- Hinge pin for the far knee of a leg exerciser, under an angle sensor.
- Datum: mid-plane of the hinge, positive outward.
- Fork on the calf side: 22 mm wide with an 11.6 mm slot. The outer cheek is bored 8 mm, the inner one tapped M6.
- In the slot: an 8 mm tongue with two flanged polymer bushes of 8 mm bore, 10 mm over their flanges. It must float and turn freely.
- An M6 locknut, 7 mm high, goes on the fork's inner face.
- The sensor's arm covers the axis from 17 mm outward, so the pin must end before it.
- Load: 450 N across the pin at the drive's peak. Motion: 110°, slowly, 10 hours a day.
- Quantity: 200 a year.

The danger here is a pin that clamps the fork shut when it is tightened. A shouldered screw avoids it. The 8 mm shank is 16.9 mm long and seats on the inner face of the tapped cheek, while the head stands 0.1 mm off the outer one. The slot keeps its 11.6 mm, and the tongue floats 0.8 mm each way.

The M6 end is 13.5 mm long: 5.2 mm for the cheek, 7 mm for the locknut and 1.3 mm to spare. A relief behind the thread lets the shoulder seat squarely.

The head is a 13 mm hexagon only 4 mm high. It ends 15.1 mm from the mid-plane, 1.9 mm short of the sensor's arm.

At 450 N the weakest section, the 4.5 mm relief at the shoulder, bends with about 225 x 3.6 = 810 N mm, or 91 MPa. The lever is 3.6 mm because the 2 mm relief bears on nothing, and only the 3.2 mm of thread beyond it carries load in the cheek. Free-cutting steel is ample, turned from hexagon bar so the head needs no milling. The shank is 7.96 mm, to run in the bushes.

The part in CadQuery (millimetres):

```python
"""Sensor pin. z points outward from the underside of the head, which lies 11.1 mm outward of the hinge's mid-plane."""

import math

import cadquery as cq

PIN_D = 8
FIT = 0.04
CLEVIS_W = 22
CLEVIS_SLOT = 11.6
HEX_AF, HEX_H = 13, 4
KNEE_THREAD_L = 13.5
KNEE_HEAD_Y = CLEVIS_W / 2 + 0.1
KNEE_SHANK = KNEE_HEAD_Y + CLEVIS_SLOT / 2


def stud(d, pitch, length):
    """A thread below z = 0 with its chamfer and its relief, from the tip up."""
    core, relief = d / 2 - 0.75 * pitch, 2 if pitch <= 1 else 2.5
    return [(core, -length), (d / 2, -length + 0.75 * pitch), (d / 2, -relief), (core, -relief), (core, 0)]


def shoulder(d, shank, end):
    """Outline of a shoulder screw's threaded end and its shank, up to the head at z = 0."""
    r = (d - FIT) / 2
    return [(x, z - shank) for x, z in end] + [(r - 0.3, -shank), (r, 0.3 - shank), (r, 0)]


KNEE_PIN_SHANK = shoulder(PIN_D, KNEE_SHANK, stud(6, 1, KNEE_THREAD_L))

shank = (
    cq.Workplane("XZ")
    .polyline([(0, KNEE_PIN_SHANK[0][1])] + KNEE_PIN_SHANK + [(0, 0)])
    .close()
    .revolve(360, (0, 0, 0), (0, 1, 0))
)

result = (
    cq.Workplane("XY")
    .polygon(6, HEX_AF / math.cos(math.pi / 6))
    .extrude(HEX_H)
    .union(shank)
)
```
